For airspeed, a foam drone needs a forward-facing tube in its leading edge that passes the air's total pressure, 245 Pa above static at 20 m/s, to a silicone hose. Measured aft from the tube's mouth, the foam begins at 4 mm and ends at 21 mm; its two halves meet on the tube's axis and can be moulded to a seat of 7 mm, or of up to 10 mm from 15 mm on, where the foam reaches 6.6 mm below the axis. The tube is glued into the lower half only, as the upper half is screwed on and lifts off; behind them the hose, 5 mm outside, grips a spigot of 3.5 to 3.8 mm over 7 mm. The tube sees sun, damp grass and the pull of a hose being fitted, must not slide in the foam, and is needed 10,000 times a year.

Pressure is trivial here; sun, a secure seat and a clear bore decide the part. It is one injection moulding in ASA, round all over.

- **Mouth.** The 7 mm tube has a 4 mm bore at the front, with a chamfered outer edge. The wide bore tolerates airflow that is not quite straight, and a drop of water does not easily bridge it.
- **Collar.** A 10 mm ring, 2 mm wide, sits 15 mm behind the mouth, inside the foam. It takes the push and pull of the hose, which glue on a smooth tube would carry alone.
- **Spigot.** From 22 to 29 mm the outside is 3.8 mm falling to 3.5, so the hose starts easily and tightens as it goes on.
- **Bore.** It steps down to about 1.3 mm at 20 mm, which leaves the spigot a wall of 1 mm or more. Two core pins meet at that step, each tapered to draw from its own end.

The part in CadQuery (millimetres):

```python
"""Pitot tube. Mouth at the origin, hose spigot toward +z."""

import cadquery as cq

PITOT_D = 7
PITOT_L = 22
PITOT_COLLAR = (15, 2, 10)
PITOT_BARB = 7

place, width, collar = PITOT_COLLAR
end = PITOT_L + PITOT_BARB
pitot = (
    cq.Workplane("XZ")
    .polyline([
        (2, 0),
        (PITOT_D / 2 - 0.8, 0),
        (PITOT_D / 2 - 0.15, 0.8),
        (PITOT_D / 2, place),
        (collar / 2, place),
        (collar / 2, place + width),
        (PITOT_D / 2, place + width),
        (PITOT_D / 2 - 0.1, PITOT_L),
        (1.9, PITOT_L),
        (1.75, end),
        (0.75, end),
        (0.65, PITOT_L - 2),
        (1.75, PITOT_L - 2),
    ])
    .close()
    .revolve(360, (0, 0, 0), (0, 1, 0))
)

result = pitot
```
